Along the bottom of each front door of a laser cutter, a soft seal must close the gap to the cabinet, against stray light and cutting fume.

- The seal sits on the door's flat, painted inner face and shuts on a steel lip, 10 mm wide and 248.8 mm long.
- With the door shut, 4 mm remain between lip and door. Folded sheet varies, so the seal should still touch at 5 mm.
- At the hinge end, an upright seal 10 mm wide stands on this one. At the other end a magnet, 0.2 mm beyond the lip, carries the closure on.
- Magnets of 28 and 20 N hold the door. All its seals, together 1646 mm long on the right door, which has one more upright seal, may push back with 13 N, this one with at most 2 N (13 x 249 / 1646).
- The door is opened many times a day, at 10 to 35 °C.
- An extractor keeps the chamber below room pressure, and the job halts without it.
- Two doors a machine, 300 machines a year.

The seal has to follow an uneven gap with hardly any force, so I take soft open-cell foam. A strip with its own adhesive needs no tool and no screws in the door: it is cut to length and stuck on. Open cells let a little air through, but the extractor draws it inward, so the fume stays in.

Not every soft foam will do. On 248.8 x 10 mm, 2 N is 0.8 kPa, and the foam must push with no more than that when squeezed by a third. Common seat foam, at about 3 kPa, would push with 7.5 N. So the order must name a very soft grade with this limit.

It is 6 mm thick. In the 4 mm gap it is squeezed by a third, and it goes on touching until the gap reaches 6 mm, which covers the 5 mm asked for. A 4 mm strip would only just meet the lip, and would leave a slit wherever the door stands off.

The width is 10 mm, like the lip, so all of the foam bears on steel. The length is the lip's 248.8 mm. That carries it under the whole foot of the upright seal, which closes the corner, and stops it short of the magnet, which must meet the door without foam in between.

The model, in OpenSCAD:

```openscad
// Sill seal.

$fn = 96;

function both(half, mid = 0) = [mid - half, mid + half];

SKIN = 1.5;
CORNER_GAP = 0.2;
MID_X = 52;  // middle of chamber, table and source
DOORWAY_X = both(258, MID_X);
DOOR_SEAM = 79;
DOOR_GAP = 3;
DOOR_W = 323;
PIVOT = 7;
DOOR_X = [-PIVOT, DOOR_W - PIVOT];  // a door's datum is its hinge line
CATCH_W = 40;
SEAL_W = 10;
SEAL_T = 6;
JAMB_X = DOORWAY_X[0] - (DOOR_SEAM - DOOR_GAP / 2 - DOOR_X[1]);  // from a hinge line to the lip beside it
DOOR_LIP_L = DOOR_X[1] - 3 * SKIN - JAMB_X + SEAL_W;
SILL_LIP_L = DOOR_LIP_L - CATCH_W - CORNER_GAP;

length = SILL_LIP_L;
wide = SEAL_W;
thick = SEAL_T;

translate([-length / 2, 0, -thick])
    cube([length, wide, thick]);
```
